- Carries one side of a jaw's hinge on a grapple frame. Lugs work in pairs, four pairs per grapple: 4,000 a year.
- Datum: hinge axis; y to the rear, z up.
- Between the pair turns a jaw boss, 78 mm long.
- Outside each lug a collar for the hinge pin is welded on. It locates by a spigot 39.6 mm in diameter and 9 mm long.
- The lug is welded to a square tube, 100 mm with 12 mm corners, centre y 93, z -60, its top leaning 18° forward.
- A stop plate for the open jaw, 15 mm thick, spans the pair. Its front face is at y 40 and its lower edge at z 49. The jaw pushes it rearward with 19 kN, shared by two lugs and a rib.
- Hinge load: 17 kN per lug, forward.
- Outdoors, with shocks.

The hinge pulls forward, away from the tube, so the lug should hook round the tube and not just stand on it. It wraps 86 mm down the front face and 86 mm back over the top, with 12 mm toes at both ends.

It is laser-cut from 10 mm S355, tumbled, and welded and painted with the frame. The eye has a 38 mm radius round a 40 mm hole. That leaves 18 mm on each side, so 17 kN gives 17,000 / (2 × 18 × 10) = 47 MPa. The hole takes the collar's spigot with 0.4 mm of play, and the spigot ends 1 mm short of the inner face, clear of the boss.

Behind the eye the top edge forms a ledge at z 49 with a 14 mm horn. The stop plate stands on the ledge with its back against the horn, which places it for welding and takes part of the jaw's push.

The model, in FreeCAD:

```python
"""Hinge lug."""

from math import acos, degrees

import FreeCAD as App
import Part
from FreeCAD import Vector


def turn(point, angle):
    """A side-view point, turned about the origin."""
    return App.Rotation(Vector(1, 0, 0), angle).multVec(point)


def back(behind, up):
    """A side-view point, measured along the tube's lean from a foot in the plane of its rear face, 500 mm below its top."""
    return Vector(0, 0, BACK_Z) + turn(Vector(0, behind, up), LEAN)


def on_stop(behind, up):
    """A side-view point, measured from the foot of the face that stops the open jaw."""
    return HINGE + turn(Vector(0, EYE_R + behind, STOP_UP + up), 90 - OPEN - CLAW_RISE)


def tangent(point, radius, side):
    """Where a line from the point touches a circle about the origin."""
    return turn(point * (radius / point.Length), side * degrees(acos(radius / point.Length)))


PLATE = 10
SADDLE_PLAY = 1
LEAN, BACK_Z = 18, 74
TUBE = 100
TUBE_R = 12
UPRIGHT_L = 300
BACK_H = 2 * TUBE + UPRIGHT_L
LAND = 10
HINGE = Vector(0, -280, 547)
LUG_R = 38
LUG_WRAP = 86
TOE = 12
LUG_HOLE = 40
CLAW_T = 15
EYE_R = 40
CLAW_RISE = 10
STOP_UP = 49
HORN = 14
OPEN = 80


def cheek(pin, radius, corners):
    """A plate with an eye round the pin, saddled on the upper tube."""
    corners = [corner - pin for corner in corners]
    start = tangent(corners[0], radius, -1)
    end = tangent(corners[-1], radius, 1)
    sides = Part.makePolygon([start, *corners, end])
    arc = Part.Arc(end, Vector(0, -radius, 0), start).toShape()
    outline = Part.Wire([*sides.Edges, arc])
    plate = Part.Face(outline).extrude(Vector(PLATE, 0, 0))
    plate.translate(Vector(-PLATE / 2, 0, 0))

    saddle = back((SADDLE_PLAY - TUBE) / 2, BACK_H - TUBE / 2) - pin
    width = TUBE + SADDLE_PLAY
    tube = Part.makeBox(2 * PLATE, width, TUBE, Vector(-PLATE, -width / 2, -TUBE / 2))
    tube = tube.makeFillet(TUBE_R, [edge for edge in tube.Edges if edge.BoundBox.XLength > PLATE])
    tube.Placement = App.Placement(saddle, App.Rotation(Vector(1, 0, 0), LEAN))

    eye = Part.makeCylinder(LUG_HOLE / 2, 2 * PLATE, Vector(-PLATE, 0, 0), Vector(1, 0, 0))
    return plate.cut(tube).cut(eye)


foot = [(-TUBE - TOE, -LUG_WRAP), (LUG_WRAP - TUBE, -LUG_WRAP), (LUG_WRAP - TUBE, TOE)]
seat = [(CLAW_T + HORN, HORN), (CLAW_T, HORN), (CLAW_T, 0), (-LAND, 0)]  # ledge and horn for the jaw stop

result = cheek(HINGE, LUG_R, [back(behind, BACK_H + up) for behind, up in foot] + [on_stop(*corner) for corner in seat])
Part.show(result)
```
